In a pneumatic weighing unit, a lever passes the weight of a hanging load to a load cell. From the fulcrum, a 10 mm pin, the load hangs on a second 10 mm pin 45 mm behind and pulls down with 620 N. The cell's rod presses down 123 mm ahead with 227 N, through a crowned M8 × 25 screw that must touch it level with the fulcrum. Each pin runs in two needle bearings, 14 mm outside and 10 mm long, with an 18 × 1 mm shim ring on each side. The slots round it are 31.3 mm wide, with floors 22 mm below the pins. A stop screw ends 63 mm ahead and 14 mm up. A valve plunger stands 143.5 mm ahead, its tip 14.6 mm down, to be pressed when the lever tilts by 1°. 40 a year.

Accuracy here means two parallel bores at a true 45 mm. I mill the lever from a block of 6061-T6 and ream both bores in one set-up, 0.03 mm under size so that the needle bearings press in.

The body is 30 mm wide and 28 mm deep. At the fulcrum the moment is 227 N × 123 mm = 28 N m; with the 14 mm bore taken out the stress is 8 MPa, so aluminium is ample and the lever bends very little. Its top is 14 mm above the pins, where the stop screw meets it.

Ahead of that it slopes down to a nose 10 mm thick, whose top lies 4 mm below the pin line. The crowned screw can then rise to fulcrum height, where it does not scrub on the rod, with its lock nut underneath. The nose runs on to 150 mm to cover the plunger.

Recesses 0.5 mm deep hold the shims. Over them the lever measures 31 mm, which leaves 0.3 mm of side play.

CAD program (CadQuery, mm):

```python
"""Weighing lever."""

import cadquery as cq

SIDES = (-1, 1)
LEAD = 0.5  # lead-in chamfer of the bores
TIGHT = -0.03

AXIS_Y = -45  # fulcrum, from the load pin; the lever itself is drawn with the fulcrum at y = 0
CELL_Y = -168  # load cell's rod, from the load pin
ARM, NOSE = -AXIS_Y, AXIS_Y - CELL_Y  # the lever's two arms
LEVER_W, LEVER_R, LEVER_SLOPE, NOSE_H, NOSE_END, NOSE_R = 30, 14, (75, 105), 10, 27, 4
SLOPE_R = 20
NEEDLE_OD = 14
SHIM_SEAT = 18.25
SHIM_SUNK = 0.5
TAPPET = 8  # thread size
BORE_D = NEEDLE_OD + TIGHT
BORES = [(0, 0), (ARM, 0)]

lever = (
    cq.Workplane("YZ")
    .moveTo(ARM, -LEVER_R)
    .threePointArc((ARM + LEVER_R, 0), (ARM, LEVER_R))
    .lineTo(-LEVER_SLOPE[0], LEVER_R)
    .lineTo(-LEVER_SLOPE[1], NOSE_H - LEVER_R)
    .lineTo(-NOSE - NOSE_END, NOSE_H - LEVER_R)
    .lineTo(-NOSE - NOSE_END, -LEVER_R)
    .close()
    .extrude(LEVER_W / 2, both=True)
)
lever = (
    lever.edges("|X")
    .edges(cq.selectors.BoxSelector((-1, -LEVER_SLOPE[1] - 1, -LEVER_R - 1), (1, -LEVER_SLOPE[0] + 1, LEVER_R + 1)))
    .fillet(SLOPE_R)
)
lever = lever.edges("|X").edges("<Y").fillet(NOSE_R)

# shim seats on both sides
for s in SIDES:
    side = cq.Workplane(cq.Plane(origin=(s * LEVER_W / 2, 0, 0), xDir=(0, 1, 0), normal=(s, 0, 0)))
    lever = lever.cut(side.pushPoints(BORES).circle(SHIM_SEAT / 2).extrude(-SHIM_SUNK))

# reamed bores with their lead-ins
lever = lever.cut(
    cq.Workplane("YZ").pushPoints(BORES).circle(BORE_D / 2).extrude(LEVER_W / 2 + 1, both=True)
)
lever = lever.edges(
    "%CIRCLE"
).filter(lambda e: abs(e.radius() - BORE_D / 2) < 1e-3).chamfer((NEEDLE_OD + 2 * LEAD - BORE_D) / 2)

# tappet's thread, through the nose
lever = lever.cut(
    cq.Workplane("XY", origin=(0, -NOSE, -LEVER_R)).circle(TAPPET / 2).extrude(NOSE_H + 4)
)

result = lever
```
